This is the visible front of a reception robot's chest. It hides the frame and comes off for service. Datum: robot's centre on the floor, front toward −y.

- It meets the back shell at y 0.
- A grey plate, bonded behind its lower edge, closes the front from the waist at z 704 up to z 766.
- Shoulder rings, 144 mm across, pass through it on axes that cross x ±237, z 1,090 and rise 15 degrees outward.
- The neck's spigot is 108 mm across, upright at x 0.
- M3 threads stand at (±176, −20, 724) and (±231, −77, 1,036). They may lie 1.2 mm off. Their screws have button heads 5.7 mm across, on nylon washers 11 mm across and 1 mm thick.
- The screen's bracket comes through 160 mm wide, from z 918 to 1,049.
- Microphones and sensors behind it need an opening of 114 × 16 mm at z 859.
- Frame and drives reach forward to y −78. The screen's back edge lies at y −139 at z 1,095.
- It bears its own weight and a visitor's hand.
- 100 a year, painted.

A shell half a metre wide at 100 a year doesn't repay an injection mould. I form it from ABS sheet over one tool, trim it on a router and paint it. The wall is 3 mm.

Forming needs a shape that lifts off its tool, so the shell is a single bowl, open to the rear, with 2 degrees of draft at the side seams. It is 506 mm wide and 141 mm deep at its fullest, and draws in toward the top to pass behind the screen.

All openings are cut after forming. The shoulder holes are 146 mm, which leaves 1 mm round each ring. The neck hole is 112 mm. The bracket gets a 172 × 152 mm window, 6 mm wider on each side. The lower edge is an arch that rises to z 752 in the middle.

The four screw holes are 6.5 mm. On M3 screws the shell can shift 1.75 mm each way, more than the 1.2 mm of scatter. The heads alone would slip through these holes; the washers hold the shell.

CAD program (CadQuery, mm):

```python
"""Chest front."""

import math
import cadquery as cq

CHEST = ((692, 160, 108, 3), (765, 197, 124, 3), (840, 227, 135, 3), (900, 243, 140, 3), (980, 253, 141, 3), (1040, 249, 137, 3), (1090, 238, 128, 3),
         (1130, 224, 113, 2.9), (1156, 205, 95, 2.7), (1171, 170, 79, 2.4), (1180, 115, 63, 2.2), (1185, 42, 40, 2))
WALL = 3
DRAFT = 2
SEAM = 0.5
CREASE_Z = 704
FLOAT_HOLE = 6.5
CHEST_HEM = ((-200, 693), (0, 752), (200, 693))
MIC_SLOT = (114, 16)
MIC_Z = 859
NECK_HOLE = 112
SCREEN_WINDOW, SCREEN_WINDOW_Z = (172, 152), 986
SHOULDER_X, SHOULDER_Z, SHOULDER_RISE = 237, 1090, 15
RING_R, RING_GAP = 72, 1


def drill(d, depth, place, normal, above=0):
    """A hole's tool, which goes down against the normal from a height above a place."""
    return cq.Workplane(cq.Plane(origin=place, normal=normal)).workplane(offset=above).circle(d / 2).extrude(-depth)


def under_arch(points):
    """All that lies under an arc through three (x, z) points, from front to back."""
    start, middle, end = points
    return (
        cq.Workplane("XZ")
        .moveTo(*start)
        .threePointArc(middle, end)
        .lineTo(end[0], end[1] - 100)
        .lineTo(start[0], start[1] - 100)
        .close()
        .extrude(200, both=True)
    )


def blend(rows, share):
    """The row at a share of the way along a curve that passes through the given rows and never overshoots them."""
    pairs = list(zip(rows, rows[1:]))
    steps = [math.dist(a[:2], b[:2]) for a, b in pairs]
    rates = [[(v - u) / h for u, v in zip(a, b)] for (a, b), h in zip(pairs, steps)]
    slopes = [rates[0], *([2 * p * q / (p + q) if p * q > 0 else 0 for p, q in zip(a, b)] for a, b in zip(rates, rates[1:])), rates[-1]]
    s, k = share * sum(steps), 0
    while k < len(steps) - 1 and s > steps[k]:
        s, k = s - steps[k], k + 1
    t, h = s / steps[k], steps[k]
    return [(1 + 2 * t) * (1 - t) ** 2 * a + t * (1 - t) ** 2 * h * p + t * t * (3 - 2 * t) * b + t * t * (t - 1) * h * q
            for a, b, p, q in zip(rows[k], rows[k + 1], slopes[k], slopes[k + 1])]


def on_skin(rows, share, angle, side):
    """A point of the front (side -1) or back (side 1) of a skin, at an angle round from its left seam, and its outward normal."""
    def point(share, angle):
        z, wide, deep, full = blend(rows, share)
        c, s = math.cos(math.radians(angle)), math.sin(math.radians(angle))
        r = (abs(c) ** full + max(s, 0) ** full) ** (-1 / full)
        lean = deep * math.tan(math.radians(DRAFT))
        return cq.Vector((wide - lean * r * s) * r * c, side * deep * r * s, z)

    across, along = point(share, angle + 0.1) - point(share, angle - 0.1), point(share + 0.01, angle) - point(share - 0.01, angle)
    return point(share, angle), across.cross(along).normalized() * side


def share_at(rows, z):
    low, high = 0, 1
    for _ in range(30):
        middle = (low + high) / 2
        low, high = (middle, high) if blend(rows, middle)[0] < z else (low, middle)
    return low


def seat(rows, z, angle, side):
    """A place on a skin, and the normal there."""
    return on_skin(rows, share_at(rows, z), angle, side)


def skin(rows, depth=0):
    """The solid that lies a depth under a skin."""
    count, wires = 3 * len(rows) - 4, []
    angles = [180 * k / 28 for k in range(29)]
    for k in range(count + 1):
        halves = [[p - n * depth for p, n in (on_skin(rows, k / count, a, s) for a in angles)] for s in (-1, 1)]
        if k in (0, count):
            level = halves[0][7].z
            halves = [[cq.Vector(p.x, p.y, level) for p in points] for points in halves]
        for end in (0, -1):
            halves[0][end] = halves[1][end] = (halves[0][end] + halves[1][end]) * 0.5
        edges = [cq.Edge.makeSpline(points, parameters=list(range(29))) for points in (halves[0], halves[1][::-1])]
        wires.append(cq.Wire.assembleEdges(edges))
    return cq.Workplane(obj=cq.Solid.makeLoft(wires))


HEM_SEATS = [seat(CHEST, 724, angle, -1) for angle in (10, 170)]
RING_SEATS = [seat(CHEST, 1036, angle, -1) for angle in (31, 149)]
CHEST_WINDOWS = [(SCREEN_WINDOW, SCREEN_WINDOW_Z, 10), (MIC_SLOT, MIC_Z, 3.5)]  # size, height, corner radius

# all that lies before the side seams
front = cq.Workplane(origin=(0, -300, CREASE_Z)).box(1200, 300 - SEAM, 1200 - CREASE_Z, centered=(True, False, False))

part = skin(CHEST).intersect(front).cut(skin(CHEST, WALL))
part = part.cut(under_arch(CHEST_HEM))

rise = math.radians(SHOULDER_RISE)
for turn in (1, -1):  # the robot's left, then its right
    part = part.cut(drill(2 * (RING_R + RING_GAP), 50, (turn * SHOULDER_X, 0, SHOULDER_Z), (turn * math.cos(rise), 0, math.sin(rise)), 10))
part = part.cut(drill(NECK_HOLE, 40, (0, 0, 1200), (0, 0, 1)))

for size, z, radius in CHEST_WINDOWS:
    part = part.cut(cq.Workplane("XZ", origin=(0, 0, z)).rect(*size).extrude(200).edges("|Y").fillet(radius))

for place, normal in HEM_SEATS + RING_SEATS:
    part = part.cut(drill(FLOAT_HOLE, 8, place, normal, 2))

result = part
```
